In a robot's wrist, a mitre gear must drive the tool flange through a small pinion on its own shaft. Design pinion and shaft.

Measure along the shaft from the point where its axis meets the crossing mitre shaft:

- Mitre gear: bore 8 mm, from 10 to 19 mm, with a 2 × 2 × 8 key centred at 14.5. A 0.5 mm shim follows.
- Ball bearings 8 × 16 × 5: starting at 19.5, 41 and 46 mm. The inner rings are 10.6 mm outside. The bearings sit in an eccentric sleeve, which is turned at assembly until the pinion and the flange gear run without play. Bearings and mitre gear are set in retaining compound.
- Flange gear: 56 teeth, module 1, 20°, profile shift −0.3, from 54 to 62 mm, 34 mm from your axis.
- Free space ends at 70 mm.

The flange peaks at 8 N m, reversing. Play shows directly at the welding wire. Greased for life. We build 300 a year.

A 34 mm centre distance leaves 12 teeth for the pinion. So few would be undercut at standard proportions. A profile shift of +0.3 prevents that and matches the −0.3 of the flange gear. The tip is then 14.6 mm across.

A bored pinion this small would have too little metal over a keyway, so teeth and shaft are one piece of 42CrMo4. It is turned and hobbed, the teeth are hardened and the 8 mm seats ground.

The tooth force is 8 / 0.028 = 286 N along the pitch line, or 304 N in all. It acts 9.5 mm beyond the middle of the front bearing, which bends the shaft with 58 MPa.

The teeth run from 53 to 63 mm, 1 mm past the flange gear at each end. A 10 mm collar behind them stops the front bearing and touches only its inner ring. At the other end a closed keyseat takes the mitre gear's key.

The sleeve sets the play of the teeth, so they are thinned by only 0.005 mm. The shaft is 7.98 mm, and the retaining compound fills the 0.02 mm that this leaves in the bearings and the mitre gear.

The part in CadQuery (millimetres):

```python
"""J6 pinion."""

import math
import cadquery as cq


def gear(module, teeth, shift, thinning, z0, z1):
    """A 20 degree involute spur gear between z0 and z1, one tooth on +x."""
    pitch, pressure = module * teeth / 2, math.radians(20)
    base, tip, root = pitch * math.cos(pressure), pitch + module * (1 + shift), pitch - module * (1.25 - shift)
    involute = lambda r: math.sqrt(max(r * r / base**2 - 1, 0)) - math.acos(min(base / r, 1))
    half = lambda r: (module * (math.pi / 2 + 2 * shift * math.tan(pressure)) - thinning) / (2 * pitch) + involute(pitch) - involute(r)
    at = lambda r, a: (r * math.cos(a), r * math.sin(a))
    foot, step = max(base, root + 0.3 * module), math.tau / teeth
    middle, toe = (foot + tip) / 2, half(foot) + 0.2 * module / root
    outline = cq.Workplane("XY", origin=(0, 0, z0)).moveTo(*at(root, -toe))
    for k in range(teeth):
        a = k * step
        outline = (
            outline.lineTo(*at(foot, a - half(foot)))
            .threePointArc(at(middle, a - half(middle)), at(tip, a - half(tip)))
            .threePointArc(at(tip, a), at(tip, a + half(tip)))
            .threePointArc(at(middle, a + half(middle)), at(foot, a + half(foot)))
            .lineTo(*at(root, a + toe))
            .lineTo(*at(root, a + step - toe))
        )
    return outline.close().extrude(z1 - z0)


J6_MODULE, J6_PINION_TEETH, J6_SHIFT, J6_THINNING = 1, 12, 0.3, 0.005
J6_GEAR_X = (54, 62)
SMALL_BEARING = (8, 16, 5)
MITRE_FRONT = 10
MITRE_BACK = 19
SHIM = 0.5
PINION_BEARINGS_X = (MITRE_BACK + SHIM, 41, 46)
PARALLEL_KEY_B = 2  # width
PARALLEL_KEY_L = 8  # length over the round ends
KEY_FOOT, KEY_WAY = 2.8, 5  # floors of the DIN 6885 keyways in an 8 mm shaft and its hub, from the axis

SHAFT_D = SMALL_BEARING[0] - 0.02
KEY_Z = (MITRE_FRONT + MITRE_BACK) / 2  # middle of the key under the mitre gear

J6_PINION_X = (J6_GEAR_X[0] - 1, J6_GEAR_X[1] + 1)
SLEEVE_END = PINION_BEARINGS_X[-1] + SMALL_BEARING[2]

shaft = (
    cq.Workplane("XY", origin=(0, 0, MITRE_FRONT - 1))
    .circle(SHAFT_D / 2)
    .extrude(SLEEVE_END - (MITRE_FRONT - 1))
    .faces("<Z")
    .chamfer(0.3)
)
collar = cq.Workplane("XY", origin=(0, 0, SLEEVE_END)).circle(10 / 2).extrude(J6_PINION_X[0] - SLEEVE_END)
teeth = gear(J6_MODULE, J6_PINION_TEETH, J6_SHIFT, J6_THINNING, *J6_PINION_X).rotate(
    (0, 0, 0), (0, 0, 1), 180 / J6_PINION_TEETH
)
keyseat = (
    cq.Workplane("YZ", origin=(KEY_FOOT, 0, KEY_Z))
    .slot2D(PARALLEL_KEY_L, PARALLEL_KEY_B, 90)
    .extrude(KEY_WAY - KEY_FOOT)
)

result = shaft.union(collar).union(teeth).cut(keyseat)
```
